This is the fixed foot of a floor-mounted welding robot, 1,200 a year. Heights are from the mounting face, positions from the vertical turning axis, in mm. Four M16 bolts hold it on a 300 square; a gearbox sits at height 135 on a 150 pilot, with nine M10 from below on a 118 circle, and a 54 cable tube is pressed into the centre. Below the gearbox, eight leads lie in a loose turn of 142 outer radius. A 164 × 128 connector plate stands 318 behind the axis, and a battery pack (45 × 54 × 15) and a 62 × 56 board need a lidded pocket. An M16 stop screw stands 176 behind the axis, at height 146. The leads are clipped to an M5 post 112 behind the axis and 30 to the left, at height 65; the earth terminal takes an M5 screw 42 behind, at height 115, and a 4 pin marks zero at radius 171. The turret's skirt, 326 in the bore, turns round the drum from height 165 up. Loads are 700 N·m about the axis, about 1,100 N·m tipping, and an estimated 80 kN on the stop in a crash. Gearbox grease must drain at the side.

The leads decide the shape: a drum with a clear room under a deck. The room's radius is 145 or more up to height 108, for a turn of 142, inside a 14 wall. Ductile iron suits a part that never moves, takes threads well and stands the crash load. Sand casting forms drum, feet and connector box in one piece, with a core for the hollow and the plate's window.

The deck is 14 thick and thickens to a 168 boss under the gearbox. Four ribs, about 11 thick at the deck, hang from it to height 80 and carry the tipping moment to the wall. At 700 N·m each M10 sees 700 / (9 × 0.059) = 1.3 kN. The feet are faced at 30 for the bolts. In a crash the stop screw carries 80 kN / 157 mm² = 510 MPa, so I call for class 12.9. Its boss is 16 thick over the hollow connector box, so the thread runs right through: one diameter, enough in ductile iron. An 88 sump round the tube drains through a rib to the side. The battery pocket lies over the connector room, under a flat lid seat.

The part in build123d (millimetres):

```python
"""Base."""

import math
from collections import namedtuple
from functools import cache
from build123d import *

Cut = namedtuple("Cut", "kind way level spots size depth above cored", defaults=(0, 0, 0))
Ring = namedtuple("Ring", "bore outside width")
Cycloid = namedtuple("Cycloid", "carrier body flange length case_z flange_z bore case_screw case_holes carrier_screw carrier_holes pins", defaults=((),))
CENTRE = [(0, 0)]


def sense(way):
    return 1 if way[0] == "+" else -1


def polar(radius, angle, centre=(0, 0)):
    return centre[0] + radius * math.cos(math.radians(angle)), centre[1] + radius * math.sin(math.radians(angle))


def ring(pcd, count, start=0, centre=(0, 0), step=None):
    return [polar(pcd / 2, start + k * (step or 360 / count), centre) for k in range(count)]


def grid(du, dv, centre=(0, 0)):
    return [(centre[0] + a * du / 2, centre[1] + b * dv / 2) for a, b in ((1, 1), (-1, 1), (-1, -1), (1, -1))]


def disc(d, centre=(0, 0)):
    """An outline is a band drawn anticlockwise round circles (u, v, radius); a negative radius is a hollow."""
    return [(*centre, d / 2)]


def rect(u0, v0, u1, v1, r):
    return [(u0 + r, v0 + r, r), (u1 - r, v0 + r, r), (u1 - r, v1 - r, r), (u0 + r, v1 - r, r)]


def square(side, r, centre=(0, 0)):
    return [(u, v, r) for u, v in grid(side - 2 * r, side - 2 * r, centre)]


def grown(circles, by):
    return [(u, v, r + by) for u, v, r in circles]


STOCK = 3  # machining stock on castings
DRAFT = 1.5
LEAD_IN = 0.5
NIP = 0.2  # the vee cutter starts this far above its face
STRETCH = 0.95  # a rubber sleeve's bore against its seat
REAMED = 0.1  # a side
FINE = 1  # pitch of the drain plug's thread
ZERO_PIN = 4
RUN_OUT = 2.5  # pitches drilled beyond a thread
PITCH = {3: 0.5, 4: 0.7, 5: 0.8, 6: 1, 8: 1.25, 10: 1.5, 12: 1.75, 16: 2}
TAP_DRILL = {3: 2.5, 4: 3.3, 5: 4.2, 6: 5, 8: 6.8, 10: 8.5, 12: 10.2, 16: 14}
CLEAR = {3: 3.4, 4: 4.5, 5: 5.5, 6: 6.6, 8: 9, 10: 11, 16: 18}
SUNK = {3: 6.5, 4: 8, 5: 10, 6: 11, 8: 15, 10: 18}
CAP_HEAD = {3: (5.5, 2.5), 4: (7, 3), 5: (8.5, 4), 6: (10, 5), 8: (13, 6), 10: (16, 8), 12: (18, 10), 16: (24, 14)}  # ISO 4762: head, key
J1_REDUCER = Cycloid(150, 182, 222, 68, (8, 55), (20, 45), ((58, 0, 44), (66, 44, 68)), 10, ring(204, 8, 22.5), 10, ring(118, 9))  # size 50C
DRAIN_PLUG, DRAIN_THREAD = (10, 8, 5), 11  # DIN 906 M10 x 1: thread, length, key; its taper is left off
BASE_BOLTS = grid(300, 300)
FOOT_R, FOOT_ROOT_R, FOOT_H, FOOT_SEAT_D, FOOT_SEAT_Z = 30, 85, 32, 36, 30
DRUM_D, DRUM_H, DRUM_BORE = 322, 170, 294
DECK = (118, 132)
DECK_BOSS_D, DECK_BOSS = 168, (112, 139)
DECK_RIB_T, DECK_RIB_Z = 12, 80
J1_CARRIER_Z, J1_BOLT_Z = 135, 115
J1_SUMP_D, J1_SUMP_Z, J1_DRAIN_AT, J1_DRAIN_Z, J1_DRAIN_Y = 88, 133, (-10, 37), 125, 158.5
DRAIN_RIB, DRAIN_RIB_Z = [(J1_DRAIN_AT[0], y, 10) for y in (DECK_BOSS_D / 2 - 10, DRUM_BORE / 2)], (115, 135)
BOX_REAR, BOX_H = -318, 142
BOX = rect(-323, -95, -100, 95, 14)
BOX_ROOM, BOX_FLOOR, BOX_ROOM_H = rect(-304, -83, -90, 83, 14), 8, 100
BOX_LOFT, BOX_LOFT_H = rect(-198, -82, -158, 82, 14), 130
BOX_WINDOW = rect(-70, 11, 70, 98, 5)
LID_Z = 148
LID = rect(-312, -84, -196, 84, 10)
LID_SCREWS = grid(102, 154, (-254, 0))
CELL_POCKET, CELL_FLOOR = rect(-299, -72, -209, 72, 12), 110
CELL_LEAD_HOLE, CELL_LEAD_D = (-224, 57), 14
BOARD_AT = (-254, 17)
BOARD_HOLES = grid(52, 46)
BATTERY_AT, BATTERY, BATTERY_NEST = (-254, -41), (45, 54, 15), 3  # three IEC R6 cells, 14.5 x 50.5 at most, with tabs, diodes and sleeve
NEST = rect(-BATTERY[0] / 2 - 4.5, -BATTERY[1] / 2 - 1, BATTERY[0] / 2 + 4.5, BATTERY[1] / 2 + 1, 5.5)
STRAP_PITCH = 66
PANEL_SCREWS = [(side * 75, z) for side in (-1, 1) for z in (12, 94, 124)]
J1_STOP_AT, J1_STOP_Z, J1_STOP_BOSS = (-176, 0), 146, rect(-206, -18, -150, 40, 10)
J1_ZERO = polar(171, 170)
STOP_SLEEVE = Ring(CAP_HEAD[16][0] * STRETCH, 30, 16)  # pads the head of the M16 stop screw
EARTH_AT, EARTH_LAND = (-42, 0), rect(-95, -8, -34, 8, 7)
LOOM_POST = (-112, 30)
LOOM_POST_Z = 65
LOOM_POST_D = 20
J1_TUBE_SEAT, J1_TUBE_CORE = 54, 46
BOARD_SCREWS = [(BOARD_AT[0] + u, BOARD_AT[1] + v) for u, v in BOARD_HOLES]
STRAP_SCREWS = ring(STRAP_PITCH, 2, 0, BATTERY_AT)
BASE_CUTS = {
    "sole": Cut("face", "-Z", 0, CENTRE, square(700, 10), above=STOCK),
    "bolt holes": Cut("hole", "-Z", 0, BASE_BOLTS, CLEAR[16], FOOT_H + STOCK + 1),
    "carrier screw seats": Cut("spot", "-Z", J1_BOLT_Z, J1_REDUCER.carrier_holes, SUNK[10], above=STOCK),
    "carrier screws": Cut("hole", "+Z", J1_CARRIER_Z, J1_REDUCER.carrier_holes, CLEAR[10], 22),
    "tube collar seat": Cut("bore", "-Z", J1_BOLT_Z, CENTRE, 60, above=STOCK),
    "drum rim": Cut("face", "+Z", DRUM_H, CENTRE, disc(DRUM_D), above=STOCK),
    "carrier seat": Cut("seat", "+Z", DECK_BOSS[1], CENTRE, J1_REDUCER.carrier, DECK_BOSS[1] - J1_CARRIER_Z),
    "grease sump": Cut("bore", "+Z", J1_CARRIER_Z, CENTRE, J1_SUMP_D, J1_CARRIER_Z - J1_SUMP_Z, cored=J1_TUBE_CORE),
    "tube seat": Cut("seat", "+Z", J1_SUMP_Z, CENTRE, J1_TUBE_SEAT, 19, cored=J1_TUBE_CORE),
    "sump outlet": Cut("spot", "+Z", J1_SUMP_Z, [J1_DRAIN_AT], 10, J1_SUMP_Z - J1_DRAIN_Z + 5),
    "drain": Cut("drain", "+Y", J1_DRAIN_Y, [(J1_DRAIN_AT[0], J1_DRAIN_Z)], 9, J1_DRAIN_Y - J1_DRAIN_AT[1] - 1),
    "foot seats": Cut("spot", "+Z", FOOT_SEAT_Z, BASE_BOLTS, FOOT_SEAT_D, above=FOOT_H + STOCK - FOOT_SEAT_Z),
    "lid seat": Cut("pocket", "+Z", LID_Z, CENTRE, grown(LID, 4), above=STOCK),
    "battery floor": Cut("pocket", "+Z", CELL_FLOOR, CENTRE, grown(CELL_POCKET, -1.5), above=STOCK + 5),
    "battery nest": Cut("pocket", "+Z", CELL_FLOOR, [BATTERY_AT], NEST, BATTERY_NEST),
    "stop seat": Cut("spot", "+Z", J1_STOP_Z, [J1_STOP_AT], STOP_SLEEVE.outside + 1, above=STOCK + 2),
    "stop screw": Cut("thread", "+Z", J1_STOP_Z, [J1_STOP_AT], 16, 21),
    "zero pin": Cut("dowel", "+Z", J1_STOP_Z + STOCK, [J1_ZERO], ZERO_PIN, 10),
    "clip seat": Cut("spot", "-Z", LOOM_POST_Z, [LOOM_POST], LOOM_POST_D + 2, above=STOCK),
    "clip screw": Cut("thread", "-Z", LOOM_POST_Z, [LOOM_POST], 5, 11),
    "earth land": Cut("pocket", "-Z", J1_BOLT_Z, CENTRE, EARTH_LAND, above=STOCK),
    "earth screw": Cut("thread", "-Z", J1_BOLT_Z, [EARTH_AT], 5, 11),
    "lid screws": Cut("thread", "+Z", LID_Z, LID_SCREWS, 4, 10),
    "standoffs": Cut("thread", "+Z", CELL_FLOOR, BOARD_SCREWS, 3, 12),
    "strap screws": Cut("thread", "+Z", CELL_FLOOR, STRAP_SCREWS, 4, 9),
    "battery lead": Cut("hole", "+Z", CELL_FLOOR, [CELL_LEAD_HOLE], CELL_LEAD_D, 13),
    "plate seat": Cut("face", "-X", BOX_REAR, CENTRE, square(400, 10), above=5),
    "plate screws": Cut("thread", "-X", BOX_REAR, PANEL_SCREWS, 5, 10),
}
WAYS = {"+X": (1, 0, 0), "-X": (-1, 0, 0), "+Y": (0, 1, 0), "-Y": (0, -1, 0), "+Z": (0, 0, 1), "-Z": (0, 0, -1)}
STANDING = (Align.CENTER, Align.CENTER, Align.MIN)


def across(axis, level):
    return {"X": Plane.YZ.offset(level), "Y": Plane.XZ.offset(-level), "Z": Plane.XY.offset(level)}[axis[-1]]


def point(axis, level, spot=(0, 0)):
    place = list(spot)
    place.insert("XYZ".index(axis[-1]), level)
    return tuple(place)


def put(way, level, spot=(0, 0), spin=0):
    """Stands a piece's z axis on a face."""
    return Location(Plane(point(way, level, spot), (0, 1, 0) if way[1] == "X" else (1, 0, 0), WAYS[way])) * Rot(0, 0, spin)


def arcs(circles):
    """Start, middle and end of the arc that the band makes on each circle."""
    normals = [math.degrees(math.atan2(b[1] - a[1], b[0] - a[0]) - math.acos((a[2] - b[2]) / math.dist(a[:2], b[:2]))) for a, b in zip(circles, circles[1:] + circles[:1])]
    for (u, v, r), first, last in zip(circles, normals[-1:] + normals[:-1], normals):
        turn = (last - first) % 360 if r > 0 else -((first - last) % 360)
        yield [polar(r, first + share * turn, (u, v)) for share in (0, 0.5, 1)]


def outline(circles):
    if len(circles) == 1:
        return Face(Wire.make_circle(circles[0][2], Plane((*circles[0][:2], 0))))
    bends = list(arcs(circles))
    return Face(Wire([edge for bend, after in zip(bends, bends[1:] + bends[:1]) for edge in (Edge.make_three_point_arc(*bend), Edge.make_line(bend[2], after[0]))]))


def prism(axis, start, end, circles, mode=Mode.ADD):
    return extrude(across(axis, start) * outline(circles), end - start, dir=WAYS["+" + axis[-1]], mode=mode)


def rim(builder, axis, level):
    return builder.edges().filter_by(lambda edge: all(abs(tuple(edge @ t)["XYZ".index(axis)] - level) < 1e-3 for t in (0, 0.3, 0.6, 1)))


def drafted(axis, start, end, circles, edge=0, draft=DRAFT):
    """A cast block that narrows from start to end, where its edge is rounded."""
    with BuildPart() as block:
        narrow = grown(circles, -abs(end - start) * math.tan(math.radians(draft)))
        if draft:
            loft([across(axis, start) * outline(circles), across(axis, end) * outline(narrow)], ruled=True)
        else:
            prism(axis, start, end, circles)
        if edge:
            fillet(rim(block, axis, end), edge)
    return block.part


def blend(builder, body, radius, chosen=lambda box: True):
    """Joins a body to a casting, with a fillet where they meet."""
    add(body)
    fillet(builder.edges(Select.NEW).filter_by(lambda edge: chosen(edge.bounding_box())), radius)


def cutter(cut):
    """Half the section of what a round cut takes away, with the face at z = 0."""
    r = cut.size / 2
    if cut.kind == "thread":
        core, drilled = TAP_DRILL[cut.size] / 2, cut.depth + RUN_OUT * PITCH[cut.size]
        line = [(r, cut.above), (r, -cut.depth), (core, -cut.depth), (core, -drilled), (0, -drilled - core * math.tan(math.radians(20)))]
    elif cut.kind == "drain":
        mouth, core, drilled, cone = DRAIN_PLUG[0] / 2, (DRAIN_PLUG[0] - FINE) / 2, DRAIN_THREAD + RUN_OUT * FINE, math.tan(math.radians(20))
        step = [(core, -drilled), (r, -drilled - (core - r) * cone)] if r < core else []
        line = [(mouth, 2), (mouth, -DRAIN_THREAD), (core, -DRAIN_THREAD), *step, (r, -cut.depth), (0, -cut.depth - r * cone)]
    elif cut.kind == "dowel":
        line = [(r, 0), (r, -cut.depth), (r - REAMED, -cut.depth), (r - REAMED, -cut.depth - 1)]
    elif cut.kind == "socket":
        line = [(r, 0), (r, LEAD_IN - cut.depth), (r - REAMED, LEAD_IN - cut.depth), (r - REAMED, -cut.depth)]
    elif cut.kind == "seat":
        line = [(r + LEAD_IN, 0), (r, -LEAD_IN), (r, -cut.depth)]
    else:
        line = [(r, cut.above and cut.above + 0.5), (r, -cut.depth)]
    return Plane.XZ * Face(Wire.make_polygon([(0, line[0][1]), *line] + [(0, line[-1][1])] * (line[-1][0] > 0)))


def vee(length, depth):
    """What a 90 degree point takes away along x, with the face at z = 0."""
    half = [(0, 0, -depth), (0, depth + NIP, NIP), (0, 0, NIP)]
    with BuildPart() as groove:
        extrude(Face(Wire.make_polygon([*half[:2], (0, -depth - NIP, NIP)])), length, dir=(1, 0, 0))
        with Locations(Location(), Pos(length, 0) * Rot(0, 0, 180)):
            add(Solid.revolve(Face(Wire.make_polygon(half)), 180, Axis.Z))
    return groove.part


def machine(cuts):
    """Cuts faces, pockets, keyways, vees, bores, holes and threads into the piece that is being built."""
    for cut in cuts.values():
        if cut.kind in ("face", "pocket", "keyway"):
            top, floor = cut.level + sense(cut.way) * (cut.above and cut.above + 0.5), cut.level - sense(cut.way) * cut.depth
            for du, dv in cut.spots:
                prism(cut.way, floor, top, [(u + du, v + dv, r) for u, v, r in cut.size], Mode.SUBTRACT)
        elif cut.kind == "vee":
            tool = vee(cut.size, cut.depth)
            with Locations(*[Plane(point(cut.way, cut.level, start), point(cut.way, 0, polar(1, angle)), WAYS[cut.way]) for *start, angle in cut.spots]):
                add(tool, mode=Mode.SUBTRACT)
        else:
            tool = Solid.revolve(cutter(cut), 360, Axis.Z)
            with Locations(*[put(cut.way, cut.level, spot) for spot in cut.spots]):
                add(tool, mode=Mode.SUBTRACT)


def holes(spots, d, start, end):
    with Locations(*[(u, v, start) for u, v in spots]):
        Cylinder(d / 2, end - start, align=STANDING, mode=Mode.SUBTRACT)


@cache
def base_body():
    with BuildPart() as body:
        add(drafted("Z", -STOCK, DRUM_H + STOCK, disc(DRUM_D), draft=1))
        blend(body, drafted("Z", -STOCK, BOX_H, BOX, 5, 1), 8, lambda box: box.max.Z > 0)
        for u, v in BASE_BOLTS[:2]:
            blend(body, drafted("Z", -STOCK, FOOT_H + STOCK, [(u, v, FOOT_R), (0, 0, FOOT_ROOT_R), (-u, -v, FOOT_R), (0, 0, FOOT_ROOT_R)], 6), 7, lambda box: box.max.Z > 0)
        add(drafted("Z", BOX_H - 5, LID_Z + STOCK, grown(LID, 1)))
        add(drafted("Z", BOX_H - 5, J1_STOP_Z + STOCK, J1_STOP_BOSS))
    return body.part


@cache
def base_room():
    """The hollow under the deck, with the boss and ribs that hang into it"""
    with BuildPart() as room:
        add(drafted("Z", -STOCK, DECK[0], disc(DRUM_BORE), 10, 1))
        add(drafted("Z", DECK[1], DECK_BOSS[0], disc(DECK_BOSS_D), 3), mode=Mode.SUBTRACT)
        for angle in (45, 135, 225, 315):
            rib = [(*polar(r, angle), DECK_RIB_T / 2) for r in (DECK_BOSS_D / 2 - 4, DRUM_BORE / 2 + 4)]
            add(drafted("Z", DECK[1], DECK_RIB_Z, rib, 3), mode=Mode.SUBTRACT)
        add(drafted("Z", DECK[1], DRAIN_RIB_Z[0], DRAIN_RIB, 2), mode=Mode.SUBTRACT)
        add(drafted("Z", BOX_FLOOR, BOX_ROOM_H, BOX_ROOM, 8, 1))
        add(drafted("Z", BOX_FLOOR, BOX_LOFT_H, BOX_LOFT, 6, 1))
        add(drafted("Z", DECK[1], LOOM_POST_Z - STOCK, disc(LOOM_POST_D, LOOM_POST)), mode=Mode.SUBTRACT)
    return room.part


@cache
def base_casting():
    with BuildPart() as casting:
        add(base_body())
        add(drafted("Z", DRUM_H + STOCK, DECK[1], disc(DRUM_BORE), 8), mode=Mode.SUBTRACT)
        add(drafted("Z", DECK[0], DECK_BOSS[1], disc(DECK_BOSS_D), 3))
        add(drafted("Z", DECK[0], DRAIN_RIB_Z[1], DRAIN_RIB, 2))
        add(base_room(), mode=Mode.SUBTRACT)
        add(drafted("Z", LID_Z + STOCK, CELL_FLOOR + STOCK, CELL_POCKET, 3), mode=Mode.SUBTRACT)
        prism("X", BOX_REAR - 10, BOX_REAR + 30, BOX_WINDOW, Mode.SUBTRACT)
        holes(CENTRE, J1_TUBE_CORE, *DECK_BOSS)
    return casting.part


with BuildPart() as base:
    add(base_casting())
    machine(BASE_CUTS)

result = base.part
```
